A mobile air cleaner needs a level plate that closes its air duct and carries the fan's inlet ring, the machine's head and a screen, 300 a year. From the vertical axis (x forward) and the plate's underside, M6-tapped posts meet it below at (±90, ±160) and above at (±150, ±75); the ring's flange spans 188 to 226 mm diameter, with M4 screws at (±74, ±74); the duct's seal needs flat plate outside 188 x 234 mm; leads up to 5 mm thick pass at (±178, 0), (0, -156) and (-125, -125); a sensor has M3 screws at (-70, -165) and (-46, -165); and the screen bracket's back stands at x = 217.5, 53 mm down, leaning back 4.5 degrees, with M4 screws 50 x 30 mm apart. Lifting pulls 540 N through the posts, a hand presses 150 N down at x = 252, and the shell's inside radius is 208.5 mm here and 213.5 at the bracket.

The plate is flat apart from the screen's support, so I laser-cut it from 3 mm 5052-H32 and bend one tab down.

Lifting puts 540 / 4 = 135 N on each post, 104 mm from the nearest upright: 14 N m. The narrowest part of the ring, beside the front lead's hole, is about 84 mm wide. Even alone it sees 14,000 / (84 × 3² / 6) = 111 MPa, against a yield of about 190.

The tab is 80 mm wide. The leaning hand is 58 mm ahead of its root, so 150 × 58 / 120 = 72 MPa. The tab lies inside the shell, with 7.1 mm holes for pressed-in standoffs that reach through to the bracket. Relief cuts at both ends of the bend keep the disc flat.

The central hole is 188 mm, so its edge meets the ring where its flare begins. The disc's radius of 207 leaves 1.5 mm to the shell. Lead holes are 16 mm, for grommets.

The model, in FreeCAD:

```python
"""Fan deck. Here z counts from the floor, so the plate's underside lies at z = 871.5."""

import FreeCAD as App
import Part
from FreeCAD import Vector
from math import asin, cos, sin, tan

BODY_R = 225
TAPER_Z = 600
TAPER_R = 2800
MOUNT_Z = 818
MOUNT_PITCH = (50, 30)
MOUNT_TAB_W = 80
MOUNT_GAP = 1
MOUNT_STANDOFF_L = 12
CASTOR_H = 82
BASE_T = 10
DECK_T = 4
FLOOR_T = 2.5
BULKHEAD_T = 3
FAN_DECK_R = 207
TOP_R = 180
POST_AT = (90, 160)
FAN_POST_AT = (150, 75)
DECK_POST_L = 111
GAP_POST_L = 45
FILTER_POST_L = 258
DUCT_POST_L = 356
TAB_END = 9
BUSHING_X = 178
GROMMET_D = 16
OZONE_LEAD = (-125, -125)
TOP_BORE_R = 132
RING_THROAT = 160
RING_BEND = 14
RING_SCREW_AT = 74
OZONE_AT = (-58, -165)
SMALL_PITCH = 24
CLEAR = {3: 3.4, 4: 4.5, 5: 5.5, 6: 6.6}
CLINCH_HOLE = 5.4
STANDOFF_M4_D = 7.1
BASE_Z = CASTOR_H
DECK_Z = BASE_Z + BASE_T + DECK_POST_L
FLOOR_Z = DECK_Z + DECK_T + GAP_POST_L
MID_Z = FLOOR_Z + FLOOR_T + FILTER_POST_L
FAN_DECK_Z = MID_Z + BULKHEAD_T + DUCT_POST_L
UP = Vector(0, 0, 1)
FRONT = Vector(1, 0, 0)


def corners(x, y):
    return [(x, y), (-x, y), (-x, -y), (x, -y)]


def skin_lean(z):
    return asin(max(z - TAPER_Z, 0) / TAPER_R)


def skin_r(z):
    return BODY_R - TAPER_R * (1 - cos(skin_lean(z)))


def on_skin(z, depth=0.0):
    """The plane that touches the front of the outer skin there, sunk by depth; its normal points outward."""
    lean = skin_lean(z)
    normal = Vector(cos(lean), 0, sin(lean))
    side = Vector(0, 1, 0)
    turn = App.Rotation(side, normal.cross(side), normal, "ZXY")
    return App.Placement(Vector(skin_r(z), 0, z) - normal * depth, turn)


def pierce(shape, points, d, way=UP, reach=8):
    return shape.cut([Part.makeCylinder(d / 2, 2 * reach, p - way * reach, way) for p in points])


def level(points, z):
    return [Vector(x, y, z) for x, y in points]


def spots(plane, points):
    return [plane.multVec(Vector(u, v, 0)) for u, v in points]


def grid(pitch):
    return corners(pitch[0] / 2, pitch[1] / 2)


def pair(pitch):
    return [(-pitch / 2, 0), (pitch / 2, 0)]


def bend_tab(plate, face, plate_z, thickness, radius, rim, end, width):
    """Adds a tab with its two bend reliefs to the rim of a round plate."""
    half = thickness / 2
    normal = face.Rotation.multVec(UP)
    down = face.Rotation.multVec(Vector(0, -1, 0))
    middle = face.Base - normal * half
    z = plate_z + half
    corner = middle + down * ((z - middle.z) / down.z)
    setback = (radius + half) * tan(down.getAngle(FRONT) / 2)
    root = min(corner.x - setback - thickness, rim - thickness)

    slot_w = width + 2 * thickness
    reliefs = [Part.makeBox(40, slot_w, thickness, Vector(root, -slot_w / 2, plate_z))]
    for _, y in corners(0, (width + thickness) / 2)[1:3]:
        reliefs.append(Part.makeCylinder(half, thickness, Vector(root, y, plate_z)))
    plate = plate.cut(reliefs)

    # radius is the inside of the bend
    centre = Vector(corner.x - setback, 0, z - half - radius)
    halfway = (UP + normal).normalize()
    outer = [centre + way * (radius + thickness) for way in (UP, halfway, normal)]
    inner = [centre + way * radius for way in (normal, halfway, UP)]
    tip = middle + down * end
    root_top = Vector(root, 0, z + half)
    root_bottom = Vector(root, 0, z - half)
    section = Part.Wire([
        Part.LineSegment(root_top, outer[0]).toShape(),
        Part.Arc(*outer).toShape(),
        Part.LineSegment(outer[2], tip + normal * half).toShape(),
        Part.LineSegment(tip + normal * half, tip - normal * half).toShape(),
        Part.LineSegment(tip - normal * half, inner[0]).toShape(),
        Part.Arc(*inner).toShape(),
        Part.LineSegment(inner[2], root_bottom).toShape(),
        Part.LineSegment(root_bottom, root_top).toShape(),
    ])
    section.translate(Vector(0, -width / 2, 0))
    tab = Part.Face(section).extrude(Vector(0, width, 0))
    return plate.fuse(tab).removeSplitter()


POSTS = corners(*POST_AT)
FAN_POSTS = corners(*FAN_POST_AT)
ANTENNA_LEAD = (0, -(TOP_BORE_R + TOP_R) / 2)
FAN_DECK_BUSHINGS = [*pair(2 * BUSHING_X), ANTENNA_LEAD, OZONE_LEAD]
OZONE_SCREWS = [(OZONE_AT[0] + u, OZONE_AT[1]) for u, _ in pair(SMALL_PITCH)]
RING_SCREWS = corners(RING_SCREW_AT, RING_SCREW_AT)
MOUNT_FACE = on_skin(MOUNT_Z, MOUNT_STANDOFF_L - BULKHEAD_T - MOUNT_GAP)
MOUNT_SCREWS = grid(MOUNT_PITCH)

piece = Part.makeCylinder(FAN_DECK_R, BULKHEAD_T, Vector(0, 0, FAN_DECK_Z))
piece = bend_tab(piece, MOUNT_FACE, FAN_DECK_Z, BULKHEAD_T, BULKHEAD_T + 1, FAN_DECK_R, MOUNT_PITCH[1] / 2 + TAB_END, MOUNT_TAB_W)
piece = pierce(piece, level([(0, 0)], FAN_DECK_Z), RING_THROAT + 2 * RING_BEND)
piece = pierce(piece, spots(MOUNT_FACE, MOUNT_SCREWS), STANDOFF_M4_D, MOUNT_FACE.Rotation.multVec(UP))
piece = pierce(piece, level(RING_SCREWS, FAN_DECK_Z), CLINCH_HOLE)
piece = pierce(piece, level(POSTS + FAN_POSTS, FAN_DECK_Z), CLEAR[6])
piece = pierce(piece, level(FAN_DECK_BUSHINGS, FAN_DECK_Z), GROMMET_D)
piece = pierce(piece, level(OZONE_SCREWS, FAN_DECK_Z), CLEAR[3])

result = piece.removeSplitter()
Part.show(result)
```
